- Seals the joint between a servo motor's rear housing and its encoder cover against coolant and oil, IP67.
- Datum: shaft axis, x sideways, y up. The housing's face is flat and larger than the cover's; a pilot of Ø82 stands out of it and centres the cover.
- Cover's face: a ring from Ø83 to Ø103.
- Four M4 screws at (±46.5, ±29.5), in ears of 5.5 mm radius.
- On top the face runs out to a pad 42 mm wide, ending at y = 66. The pad is hollow, 35 mm wide and open up to y = 62.
- The four screws give the only clamping force. The cover is taken off for service.
- Needed: 4,000 a year.

The joint has to seal round a ring and a hollow pad in one plane. An O-ring groove does not fit the pad's 3.5 mm walls, so a flat gasket covers the whole face.

NBR withstands coolant and oil. The sheet is 1.0 mm thick and is pressed to 0.85 mm. That 15% squeeze takes up unevenness between the screws without a large force from four M4.

The outline follows the cover's face, ears included, so nothing hangs into the encoder's room or stands out at the rim. The screw holes are 4.5 mm, which lets the screws hold the gasket in place during fitting.

A steel-rule die cuts outline, window and holes in one stroke. The narrowest strip, 3.25 mm round the screw holes, is still wide enough to cut and handle.

CAD program (build123d, mm):

```python
"""Cover gasket."""

from build123d import *

LEAD_IN = 0.5
CLEARANCE = {2.5: 2.9, 3: 3.4, 4: 4.5, 5: 5.5, 6: 6.6, 10: 11}
GASKET = 1.0
COVER_BORE = 82
COVER_RIM = 103
COVER_SCREW = (46.5, 29.5)
COVER_EAR = 5.5
COVER_PAD = 42
COVER_PAD_HEIGHT = 66
COVER_PAD_WALL, COVER_PAD_ROOF = 3.5, 5
COVER_SCREWS = [(u * COVER_SCREW[0], v * COVER_SCREW[1]) for u in (-1, 1) for v in (-1, 1)]

with BuildPart() as gasket:
    with BuildSketch():
        Circle(COVER_RIM / 2)
        with Locations(*COVER_SCREWS):
            Circle(COVER_EAR)
            Circle(CLEARANCE[4] / 2, mode=Mode.SUBTRACT)
        with Locations((0, COVER_PAD_HEIGHT)):
            RectangleRounded(COVER_PAD, 30, 2, align=(Align.CENTER, Align.MAX))
        Circle(COVER_BORE / 2 + LEAD_IN, mode=Mode.SUBTRACT)
        with Locations((0, COVER_PAD_HEIGHT - COVER_PAD_ROOF + 1)):
            RectangleRounded(COVER_PAD - 2 * COVER_PAD_WALL, 30, 2, align=(Align.CENTER, Align.MAX), mode=Mode.SUBTRACT)
    extrude(amount=GASKET)

result = gasket.part
```
